Under condenser vacuum, our valve's packing must leak water inward and never air. Sealing water comes through a 6 mm hole in the stuffing box wall, centred 24 mm above the box floor. We need a spacer between the packing rings that spreads this water round the stem.

The box bore is 52 and the stem 36. Two graphite rings lie below the spacer, 16 mm high when new; tightening can squeeze them down by up to 4 mm, and the water must still get through. Five more rings press from above. The gland passes on up to 17 kN. The stem slides through and must not be scored. Use no more than 20 mm of the box's depth. The water may be hot and the valve may also carry steam. Quantity: 300 a year.

Water has to get from one hole in the wall to the whole stem, while the ring passes on 17 kN. I turn it from stainless 420, which stands hot water.

It is 16 high, so with 16 mm of packing below, its middle faces the hole. An outside groove 8 wide and 3.35 deep carries the water round, and four 5 mm holes lead it in to the stem. If the packing below sinks 4 mm, the groove still overlaps the 6 mm hole by 3 mm.

The outside is 51.7 and the bore 37. That is 0.15 mm a side in the box and 0.5 at the stem, so the box guides the ring and the stem runs clear. Behind the groove a wall of 4 mm remains. Less the four holes it has about 435 mm², which puts the 17 kN at 39 MPa. The outer edges are chamfered 0.5 to enter the box.

CAD program (CadQuery, mm):

```python
"""Lantern ring."""

import cadquery as cq

STEM_D = 36
BOX_D = 52
LANTERN_H = 16

groove = (
    cq.Workplane("XY", origin=(0, 0, LANTERN_H / 2 - 4))
    .circle(BOX_D / 2)
    .circle((BOX_D - 7) / 2)
    .extrude(8)
)

lantern = (
    cq.Workplane("XY")
    .circle((BOX_D - 0.3) / 2)
    .extrude(LANTERN_H)
    .faces("<Z or >Z")
    .edges()
    .chamfer(0.5)
    .faces(">Z")
    .workplane()
    .hole(STEM_D + 1)
    .cut(groove)
)

for plane in ("YZ", "XZ"):
    lantern = lantern.cut(
        cq.Workplane(plane, origin=(0, 0, LANTERN_H / 2)).cylinder(BOX_D, 2.5)
    )

result = lantern
```
